We need one pinion that serves two robot joints, shoulder and elbow, so 6,000 a year. In each it sits on the motor shaft and turns three planets of a bought reducer.

Measure from the motor's mounting face. The shaft is 35 in diameter, from a shoulder at 8 to its end at 55, with a 10 × 8 × 36 key standing out 3 and an M8 thread in its end. The planets lie at 99 to 119 and have module 2. One reducer has 52 teeth at 69 mm from the axis, the other 46 at 63. From 123 on, the reducer leaves a hole of 40. Near the motor the housing is open to 76.

Peak torque is 85 N m, in grease. Tooth flanks can't be ground.

Both reducers lead to the same pinion: 69 − 52 and 63 − 46 are both 17 teeth. That is also about the fewest that a 20° hob cuts without undercutting.

The planets start 44 beyond the shaft's end, so the pinion is long: a hub of 54 over the shaft, a stem of 28, and teeth from 97 to 121. The stem is thinner than the tooth roots, which lets the hob run out. At 85 N m it twists at only 20 MPa.

A 9 mm hole runs through stem and teeth. A long M8 screw pulls the pinion onto the shaft, and its head lies in the reducer's 40 hole.

The material is 16MnCr5, case-hardened, with the bore ground. The teeth are left 0.06 thin, since they stay as quenched.

The bore is blind, and a keyway that ended against solid metal couldn't be slotted: the tool would have no run-out and the chips would stay attached. So the bore has a groove of 44 diameter from 51 to 56, turned before slotting. It clears the keyway's corners, which reach a diameter of 42.6. It lies beyond the key, which ends at 49.5, leaves the hub a wall of 5, and lets the grinding wheel run out too.

The part in FreeCAD (millimetres):

```python
"""Sun pinion."""

import math
import FreeCAD as App
import Part
from FreeCAD import Vector

LEAD = 0.5  # lead-in chamfers
SHAFT_SHOULDER = 8
KEY_DEPTH = 5  # in the shaft
BACKLASH, QUENCH_ALLOWANCE = 0.02, 0.001
GROOVE = (44, 51, 56)  # at the bore's floor: diameter, from, to. Slotting tool and grinding wheel run out in it

shaft, reach = 35, 55
key = (10, 8, 36)  # width, height, length
module, teeth, band = 2, 17, (97, 121)
hub_d, stem_d, hole = 54, 28, 9
floor = reach + 1
hub_end = floor + 10


def polar(r, angle):
    return r * math.cos(math.radians(angle)), r * math.sin(math.radians(angle))


def cylinder(d, start, end):
    return Part.makeCylinder(d / 2, end - start, Vector(0, 0, start))


def keyway_top(key, d):
    return d / 2 + key[1] - KEY_DEPTH + 0.2


def half_tooth(module, teeth, r, backlash=BACKLASH):
    """Half the angle that a 20 degree involute tooth spans at a radius."""
    pitch_r, pressure = module * teeth / 2, math.radians(20)
    roll = math.acos(min(pitch_r * math.cos(pressure) / r, 1))
    return math.degrees((math.pi / 2 - backlash) / teeth + math.tan(pressure) - pressure - math.tan(roll) + roll)


def toothed(module, teeth, start, end, backlash=BACKLASH):
    """A spur gear's body, with a tooth on +x."""
    root, tip = module * (teeth / 2 - 1.25), module * (teeth / 2 + 1)
    foot = module * teeth / 2 * math.cos(math.radians(20))
    middle = 0.6 * foot + 0.4 * tip

    def at(r, side, tooth):
        return Vector(*polar(r, 360 * tooth / teeth + side * half_tooth(module, teeth, r, backlash)), start)

    edges = []
    for k in range(teeth):
        edges += [
            Part.makeLine(at(root, -1, k), at(foot, -1, k)),
            Part.Arc(at(foot, -1, k), at(middle, -1, k), at(tip, -1, k)).toShape(),
            Part.makeLine(at(tip, -1, k), at(tip, 1, k)),
            Part.Arc(at(tip, 1, k), at(middle, 1, k), at(foot, 1, k)).toShape(),
            Part.makeLine(at(foot, 1, k), at(root, 1, k)),
            Part.makeLine(at(root, 1, k), at(root, -1, (k + 1) % teeth)),
        ]
    return Part.Face(Part.Wire(edges)).extrude(Vector(0, 0, end - start))


def thinning(teeth):
    """Of each tooth of a spur gear that is quenched, in modules."""
    return BACKLASH + QUENCH_ALLOWANCE * teeth / 2


hub = cylinder(hub_d, SHAFT_SHOULDER, hub_end)
hub = hub.makeChamfer(LEAD, [e for e in hub.Edges if isinstance(e.Curve, Part.Circle)])
stem = cylinder(stem_d, hub_end, band[0])
piece = hub.fuse(stem).fuse(toothed(module, teeth, *band, thinning(teeth)))

piece = piece.cut(cylinder(*GROOVE))
piece = piece.cut(cylinder(shaft, SHAFT_SHOULDER, floor - 3))
piece = piece.cut(Part.makeCone(shaft / 2 + LEAD, shaft / 2, LEAD, Vector(0, 0, SHAFT_SHOULDER)))
piece = piece.cut(cylinder(hole, floor, band[1]))

# The keyway ends 3 short of the bore's floor
keyway = Part.makeBox(keyway_top(key, shaft), key[0], floor - 3 - SHAFT_SHOULDER, Vector(0, -key[0] / 2, SHAFT_SHOULDER))
piece = piece.cut(keyway)

result = piece.removeSplitter()
Part.show(result)
```
